Between the outer shell and the baffle of a headphone's left cup runs a visible trim band. It closes the cup's side and carries the clamping force of four small screws between the two. Heights are from the shell's edge (z = 0, baffle below); insets are measured in from the cup's outline, an oval of 97 x 76 mm with end arcs R33 about y ±15.5 and flanks R59.5.

- Shell: flat edge at z 0, with a locating lip inside, at inset 1.8 mm at the edge and 2.1 mm at z −1.
- Baffle: flat ledge at z −7.8 from inset 3 to 4.25 mm, with a 0.4 mm high spigot inside it.
- Stay within the outline; no light or air gaps.
- Colour to match painted arms; handled daily.
- 50,000 a year.

The ring is a plain hoop with no openings. It is only squeezed between two flat faces, so ABS is strong enough. It moulds well and takes the matching paint.

The outside starts flush with the shell and slopes in by 2.5 mm over its 7.8 mm height. That leads the eye down to the narrower baffle, which it overhangs by 0.5 mm, and it gives the mould far more draft than it needs.

The inside follows the same slope, 1.65 mm further in, so the wall is even all round. At the top it clears the shell's lip by 0.15 mm. At the bottom it clears the baffle's spigot by 0.1 mm. These two fits centre the ring, and it needs no clips or bosses of its own.

CAD program (FreeCAD, mm):

```python
"""Left ring."""

from math import atan2, degrees, hypot

import FreeCAD as App
import Part
from FreeCAD import Vector

END_R, END_Y, FLANK_X = 33, 15.5, 21.5  # an oval of four arcs, 97 x 76
FLANK_R = END_R + hypot(FLANK_X, END_Y)
RING_H, RING_INSET, RING_WALL = 7.8, 2.5, 1.65

ORIGIN, Z_AXIS = Vector(0, 0, 0), Vector(0, 0, 1)


def curved(profile, radius, start, end):
    """A profile (-inset, z) led round the Z axis at a radius, between two angles."""
    points = [Vector(radius + x, 0, z) for x, z in profile]
    face = Part.Face(Part.makePolygon(points + points[:1]))
    return face.revolve(ORIGIN, Z_AXIS, end - start).rotated(ORIGIN, Z_AXIS, start)


def hoop(profile):
    """A profile (-inset, z) led round the cup's oval."""
    joint = degrees(atan2(END_Y, FLANK_X))
    flank = curved(profile, FLANK_R, -joint, joint).translated(Vector(-FLANK_X, 0, 0))
    end = curved(profile, END_R, joint, 180 - joint).translated(Vector(0, END_Y, 0))
    half = [flank, end]
    other_half = [arc.rotated(ORIGIN, Z_AXIS, 180) for arc in half]
    return flank.multiFuse([end] + other_half).removeSplitter()


def on_ring(z, wall=0):
    """A point of the ring's cone, or of one inside it."""
    return z * RING_INSET / RING_H - wall, z


def make_left_ring():
    return hoop([on_ring(0), on_ring(-RING_H), on_ring(-RING_H, RING_WALL), on_ring(0, RING_WALL)])


result = make_left_ring()
Part.show(result)
```
